Under a rising patient table sits a steel saddle plate, and its underside needs a cover that will not trap fingers. Datum: the lift column's axis and the saddle's underside, z up.

The saddle spans x −270 to 380 and y ±320. Ribs under it reach z −20. A column sleeve, 310 × 330 mm, hangs through the middle and moves along. Above, a lid's skirt leaves x −297 to 415 and y ±385, from its edge at z −1.5 up to the lid's underside at z 15.

At the lowest table position the fixed base's deck comes up to z −57, over x ±210 and y ±214; screw heads and a soft seal on it stand up to 6 mm higher. In front of the base, from x 211 on, a console's top lies at z −139. At least 25 mm must stay free over the deck, below the safety strips. These five strips, 340 × 36 × 3 mm, go on the cover's underside: at x ±186, y ±194 and x 275. Each has a 3 mm lead at its middle.

M6 fixings: x −190 and 290, y ±240. Spills and daily wiping. One per table, 30 a year.

Over the base the heights decide everything. The ribs end at −20 and the base rises to −57; take off 25 mm for fingers and 3 mm for the strips, and the cover may reach −29. I put its underside at −28 with a 3 mm wall, so the ribs clear it by 5 mm. Over the deck's soft seal 20 mm remain below a strip, and 23 mm beside it. The deck's screw heads, 3.3 mm high at x ±190 and y ±187, lie beyond the strips' ends, under the bare cover: 57 − 28 − 3.3 = 25.7 mm remain there.

In front of the base, from x 240 on, a second step goes 25 mm deeper. The two levels are blended with a radius so that the sheet does not thin at a sharp corner.

It is vacuum-formed from ABS as one tray, 702 × 760 mm, with 3° of draft, and routed afterwards. The window for the sleeve is 314 × 334 mm, 2 mm clear all round. The rim stands up inside the lid's skirt, so spills run off outside it.

Four 6.6 mm holes take the screws, on spacers of two lengths because of the step. Five 6 mm holes pass the strips' leads.

The model, in CadQuery:

```python
"""Saddle cover, modelled upside down: z = 0 lies 12 mm above the saddle's underside, z runs down from there, and y is reversed.
SADDLE_Z and SADDLE_COVER_Z are heights above the floor."""

import math
import cadquery as cq

WALL, DRAFT, SKIRT = 3, 3, 6
TIER_BLEND, SEAM = 5, 1  # where two tiers of a cover meet, and between two covers
CLEAR = {6: 6.6}
SLEEVE_HALF = 155
SLEEVE_SIDE = 165
SADDLE_Z = 744
SADDLE_COVER_X, SADDLE_COVER_HALF, SADDLE_COVER_Z = (-292, 410), 380, (691, 756)
SADDLE_STEP = (240, 25)  # over the base the cover is shallower, from where and by how much: with the table right down, fingers keep 25 mm
SAFETY_STRIP_AT = (186, 194, 275)


def tub(xs, half, r, depth, edge, wall=0):
    """The outside of a formed cover, or with wall the room in it: open toward -z, drafted, rounded at the crown."""
    lean = math.tan(math.radians(DRAFT))

    def section(z):
        inset = wall + z * lean
        return (
            cq.Sketch()
            .rect(xs[1] - xs[0] - 2 * inset, 2 * (half - inset))
            .vertices()
            .fillet(r - inset)
            .moved(cq.Location(cq.Vector((xs[0] + xs[1]) / 2, 0, z)))
        )

    return (
        cq.Workplane("XY")
        .placeSketch(section(-SKIRT), section(depth - wall))
        .loft(ruled=True)
        .faces(">Z")
        .edges()
        .fillet(edge - wall)
    )


SADDLE_POSTS = [(x, y) for x in (-190, 290) for y in (-240, 240)]
SAFETY_STRIPS = [
    (0, -SAFETY_STRIP_AT[1]),
    (0, SAFETY_STRIP_AT[1]),
    (-SAFETY_STRIP_AT[0], 0),
    (SAFETY_STRIP_AT[0], 0),
    (SAFETY_STRIP_AT[2], 0),
]

deep = SADDLE_COVER_Z[1] - SADDLE_COVER_Z[0]


def saddle_cover_form(wall):
    """Two tubs in one, blended where they meet."""
    shallow = deep - SADDLE_STEP[1]
    xs, half = (SADDLE_STEP[0], SADDLE_COVER_X[1] - 6), SADDLE_COVER_HALF - 6
    # the seam runs round the deeper tub, just under the crown of the shallower one
    seam = cq.selectors.BoxSelector(
        (xs[0], -half, shallow - 15), (xs[1], half, shallow + 0.5), boundingbox=True
    )
    return (
        tub(SADDLE_COVER_X, SADDLE_COVER_HALF, 30, shallow, 14, wall)
        .union(tub(xs, half, 30, deep, 14, wall))
        .edges(seam)
        .fillet(TIER_BLEND + wall)
    )


# the formed skin, trimmed at its rim
below_rim = cq.Workplane("XY", origin=(0, 0, SEAM / 2 - 10)).box(
    1000, 1000, 20, centered=(True, True, False)
).translate((0, 0, -10))
cover = saddle_cover_form(0).cut(saddle_cover_form(WALL)).cut(below_rim)

sleeve = (
    cq.Workplane("XY")
    .box(2 * (SLEEVE_HALF + 2), 2 * (SLEEVE_SIDE + 2), deep, centered=(True, True, False))
    .edges("|Z")
    .fillet(10)
)
cover = cover.cut(sleeve)

# holes through the crown, drilled from the saddle's underside
underside = cq.Workplane("XY", origin=(0, 0, SADDLE_COVER_Z[1] - SADDLE_Z))
cover = cover.cut(underside.pushPoints(SADDLE_POSTS).circle(CLEAR[6] / 2).extrude(deep))
cover = cover.cut(underside.pushPoints(SAFETY_STRIPS).circle(6 / 2).extrude(deep))  # for their leads

result = cover
```
